A 100 mm square satellite tube with 1.2 mm walls needs a removable end, three a year. Measured from this part's outer face and centre, an M3 screw comes through the middle of each wall 6.6 mm in, with no access behind it. Each wall end has two notches, 9.6 mm wide and 5.2 mm deep, centred 35.5 mm either side of the middle. Four feet, 8.5 mm square, sit on the corners at ±45.75 mm and are fixed from inside by M2.5 screws before the end goes on; their skirts begin 48.85 mm from the centre and stand on the rails, which take most of the 450 N that launch can put through the feet. Screw heads inside the craft come within 2.05 mm of the outer face. Every gram counts.

Sheet suits three a year: I laser 1.5 mm 5052-H32 and fold it on a brake. That thickness stays 0.55 mm clear of the screw heads inside.

Each side has a flange 59 mm long whose face lies 48.65 mm from the centre, 0.15 mm inside the wall. The screws are blind, so the flange has a 4.2 mm hole for a pressed-in M3 nut, with a lobe of 5 mm radius round it, because the hole runs past the flange's 8.5 mm edge. Beside it two 9 mm tabs bend further out, flush with the wall. They enter the notches with 0.3 mm each side and reach their floors. Slits of 1.5 mm separate the bends.

The corners run out to 48.65 mm, 0.2 mm short of the skirts, with 2.9 mm holes for the foot screws. Since the rails carry most of the load, the middle is cut down to an X of 6.3 mm arms with a 29 mm hub.

CAD program (FreeCAD, mm):

```python
"""Cover plate."""

import math
import FreeCAD as App
import Part
from FreeCAD import Vector

SIDE = 100
RAIL = 8.5
HALF = SIDE / 2
FOOT_AT = HALF - RAIL / 2
WALL = 1.2
ARM, HUB, HUB_HOLE = 6.3, 29, 15
WINDOW_R = 5
HUB_BLEND = 3
CORNER_HOLE = 6.3
MID_SCREW_AT = 43.4
PLATE, PLATE_R, PLATE_PLAY = 1.5, 1.5, 0.15
BEND = PLATE + PLATE_R
FLANGE_AT = HALF - WALL - PLATE_PLAY
FLANGE_HALF, FLANGE_DEEP, LOBE_R = 29.5, 8.5, 5
TAB_FROM = 31
TAB_TO = 40
TAB_DEEP = 5.2  # long enough to lie across the die
SLIT = TAB_FROM - FLANGE_HALF
COVER_WINDOW, COVER_HOLE_AT = 38.5, 36.5
CLINCH_HOLE = 4.2
M25_HOLE = 2.9
CORNERS = [(1, 1), (-1, 1), (-1, -1), (1, -1)]
TURNS = (0, 90, 180, 270)
ORIGIN, UP = Vector(0, 0, 0), Vector(0, 0, 1)


def polar(centre, radius, angle):
    a = math.radians(angle)
    return centre + Vector(radius * math.cos(a), radius * math.sin(a), 0)


def arc(a, b, c):
    return Part.Arc(a, b, c).toShape()


def cross_windows(end):
    """Four windows round an X with a hub."""
    hub_r = HUB / 2
    # centres of the roundings in the upper half of the window on +x
    lean = 45 - math.degrees(math.asin((ARM / 2 + HUB_BLEND) / (hub_r + HUB_BLEND)))
    blend = polar(ORIGIN, hub_r + HUB_BLEND, lean)
    x = end - WINDOW_R
    corner = Vector(x, x - (ARM / 2 + WINDOW_R) * math.sqrt(2), 0)
    u = [
        polar(ORIGIN, hub_r, lean),
        polar(blend, HUB_BLEND, (135 + 180 + lean) / 2),
        polar(blend, HUB_BLEND, 135),
        polar(corner, WINDOW_R, 135),
        polar(corner, WINDOW_R, 67.5),
        polar(corner, WINDOW_R, 0),
    ]
    d = [Vector(p.x, -p.y, 0) for p in u]
    outline = Part.Wire([
        arc(u[0], u[1], u[2]),
        Part.makeLine(u[2], u[3]),
        arc(u[3], u[4], u[5]),
        Part.makeLine(u[5], d[5]),
        arc(d[5], d[4], d[3]),
        Part.makeLine(d[3], d[2]),
        arc(d[2], d[1], d[0]),
        arc(d[0], Vector(hub_r, 0, 0), u[0]),
    ])
    window = Part.Face(outline).extrude(Vector(0, 0, PLATE))
    windows = [window.rotated(ORIGIN, UP, turn) for turn in TURNS]
    return windows + [Part.makeCylinder(HUB_HOLE / 2, PLATE)]


def slit(root, beside):
    """A relief slit with a round end, open to the outside."""
    x = root - SLIT / 2
    a, b = Vector(HALF, beside, 0), Vector(x, beside, 0)
    c, d = Vector(x, beside + SLIT, 0), Vector(HALF, beside + SLIT, 0)
    outline = Part.Wire([
        Part.makeLine(a, b),
        arc(b, Vector(root - SLIT, beside + SLIT / 2, 0), c),
        Part.makeLine(c, d),
        Part.makeLine(d, a),
    ])
    return Part.Face(outline).extrude(Vector(0, 0, PLATE))


def flange():
    """The flat of a flange, with a lobe for its nut."""
    x = FLANGE_AT - PLATE
    deep = HALF - MID_SCREW_AT
    neck = math.sqrt(LOBE_R**2 - (FLANGE_DEEP - deep)**2)
    sides = Part.makePolygon([
        Vector(x, -neck, FLANGE_DEEP),
        Vector(x, -FLANGE_HALF, FLANGE_DEEP),
        Vector(x, -FLANGE_HALF, BEND),
        Vector(x, FLANGE_HALF, BEND),
        Vector(x, FLANGE_HALF, FLANGE_DEEP),
        Vector(x, neck, FLANGE_DEEP),
    ])
    lobe = arc(Vector(x, neck, FLANGE_DEEP), Vector(x, 0, deep + LOBE_R), Vector(x, -neck, FLANGE_DEEP))
    flat = Part.Face(Part.Wire(sides.Edges + [lobe])).extrude(Vector(PLATE, 0, 0))
    return flat.cut(Part.makeCylinder(CLINCH_HOLE / 2, PLATE, Vector(x, 0, deep), Vector(1, 0, 0)))


def bend(at, start, length):
    """A quarter turn of sheet whose outer face ends at that distance from the middle."""
    x = at - BEND
    s = math.sqrt(0.5)

    def point(radius, across, down):
        return Vector(x + radius * across, start, BEND - radius * down)

    section = Part.Wire([
        arc(point(BEND, 0, 1), point(BEND, s, s), point(BEND, 1, 0)),
        Part.makeLine(point(BEND, 1, 0), point(PLATE_R, 1, 0)),
        arc(point(PLATE_R, 1, 0), point(PLATE_R, s, s), point(PLATE_R, 0, 1)),
        Part.makeLine(point(PLATE_R, 0, 1), point(BEND, 0, 1)),
    ])
    return Part.Face(section).extrude(Vector(0, length, 0))


def cover_deck():
    """The flat of an end plate up to its bends, with their relief slits. A corner carries its foot."""
    half = FLANGE_AT - BEND
    deck = Part.makeBox(2 * half, 2 * half, PLATE, Vector(-half, -half, 0))
    foot_wide = 2 * (FLANGE_AT - FOOT_AT) + SLIT
    feet = []
    for a, b in CORNERS:
        middle = Vector(a * (FOOT_AT - SLIT / 2), b * (FOOT_AT - SLIT / 2), 0)
        foot = Part.makeBox(foot_wide, foot_wide, PLATE, middle - Vector(foot_wide / 2, foot_wide / 2, 0))
        upright = [e for e in foot.Edges if e.BoundBox.ZLength > PLATE / 2]
        feet.append(foot.makeFillet(2, upright))
    deck = deck.multiFuse(feet).removeSplitter()

    cuts = cross_windows(COVER_WINDOW)
    for turn in TURNS:
        for root, beside in ((FLANGE_AT - BEND, FLANGE_HALF), (HALF - BEND, TAB_TO)):
            for start in (beside, -beside - SLIT):
                cuts.append(slit(root, start).rotated(ORIGIN, UP, turn))
    for a, b in CORNERS:
        cuts.append(Part.makeCylinder(CORNER_HOLE / 2, PLATE, Vector(a * COVER_HOLE_AT, b * COVER_HOLE_AT, 0)))
        cuts.append(Part.makeCylinder(M25_HOLE / 2, PLATE, Vector(a * FOOT_AT, b * FOOT_AT, 0)))
    return deck.cut(cuts)


def end_plate(deck):
    """A deck with a flange inside each wall and two tabs flush with it; z = 0 is its outer face."""
    tab_wide = TAB_TO - TAB_FROM
    side = [bend(FLANGE_AT, -FLANGE_HALF, 2 * FLANGE_HALF), flange()]
    for start in (TAB_FROM, -TAB_TO):
        side += [
            Part.makeBox(HALF - FLANGE_AT, tab_wide, PLATE, Vector(FLANGE_AT - BEND, start, 0)),
            bend(HALF, start, tab_wide),
            Part.makeBox(PLATE, tab_wide, TAB_DEEP - BEND, Vector(HALF - PLATE, start, BEND)),
        ]
    sides = [s.rotated(ORIGIN, UP, turn) for turn in TURNS for s in side]
    return deck.multiFuse(sides).removeSplitter()


result = end_plate(cover_deck())
Part.show(result)
```
